A star tracker must not see stray sunlight, so a stepped hood stands in front of its lens. This piece is the hood's rear part, from the tracker's face to 130 mm ahead of it.

All sizes are from that face and the line of sight. The face is 80 mm square, with four M4 threads at 25 mm either way from the axis. The lens barrel stands out 30 mm and is 56 mm in diameter. A loose ring with a 76 mm opening, 105.6 mm outside and 1 mm thick, has to sit with its rear face at 54 mm. The front part of the hood slips over the end with a 110.1 mm bore, 6 mm deep, and stops at 130 mm.

The front part weighs 0.3 kg with its wrap, centred at 155 mm. Launch gives 10 g; then comes vacuum, with full sun on one side. Two a year.

Everything here is round about one axis, so it is turned from 6061: the neck first, then the inside from the front end.

The load is small. The front part makes 0.3 × 98 × 0.155 = 4.6 N m, under 1 MPa in the narrowest wall. The walls are therefore about 2 mm.

A 6 mm floor takes four M4 screws. Its 57 mm opening leaves 0.5 mm around the lens barrel, so little light gets past. From the floor a conical neck widens from 86 to 102 mm outside. The screw heads stay clear of its wall, and a key reaches them straight from the front.

At 52 mm the piece steps out to 110 mm, the size that fits the front part's bore. Inside, the step leaves a ledge 4 mm wide at 54 mm, on which the loose ring is bonded in its 106 mm bore. Black paint absorbs what light still enters.

CAD program (CadQuery, mm):

```python
"""Hood root. The hood's first two stages."""

import cadquery as cq

CLEAR = {3: 3.4, 4: 4.5, 5: 5.5, 6: 6.6, 8: 9, 10: 11, 12: 13.5, 16: 17.5}  # ISO 273 medium
EDGE_BREAK = 0.4
NECK_R = (43, 51)
NECK_L = 52
WAIST_R = 55
WAIST_END = 130
HOOD_T = 2
HOOD_FLOOR = 6
HOOD_SCREW = 25
HOOD_STOPS = (57, 76, 96)


def half_section(points):
    """The (r, z) outline of a round piece."""
    return cq.Workplane("XZ").polyline(points).close()


(root, neck), t = NECK_R, HOOD_T
part = half_section([
    (HOOD_STOPS[0] / 2, 0),
    (root, 0),
    (neck, NECK_L),
    (WAIST_R - EDGE_BREAK, NECK_L),
    (WAIST_R, NECK_L + EDGE_BREAK),
    (WAIST_R, WAIST_END),
    (WAIST_R - t, WAIST_END),
    (WAIST_R - t, NECK_L + t),
    (neck - t, NECK_L + t),
    (root - 1, HOOD_FLOOR),
    (HOOD_STOPS[0] / 2, HOOD_FLOOR),
]).revolve(360, (0, 0, 0), (0, 1, 0))

result = (
    part.copyWorkplane(cq.Workplane("XY", origin=(0, 0, HOOD_FLOOR)))
    .rarray(2 * HOOD_SCREW, 2 * HOOD_SCREW, 2, 2)
    .hole(CLEAR[4], HOOD_FLOOR)
)
```
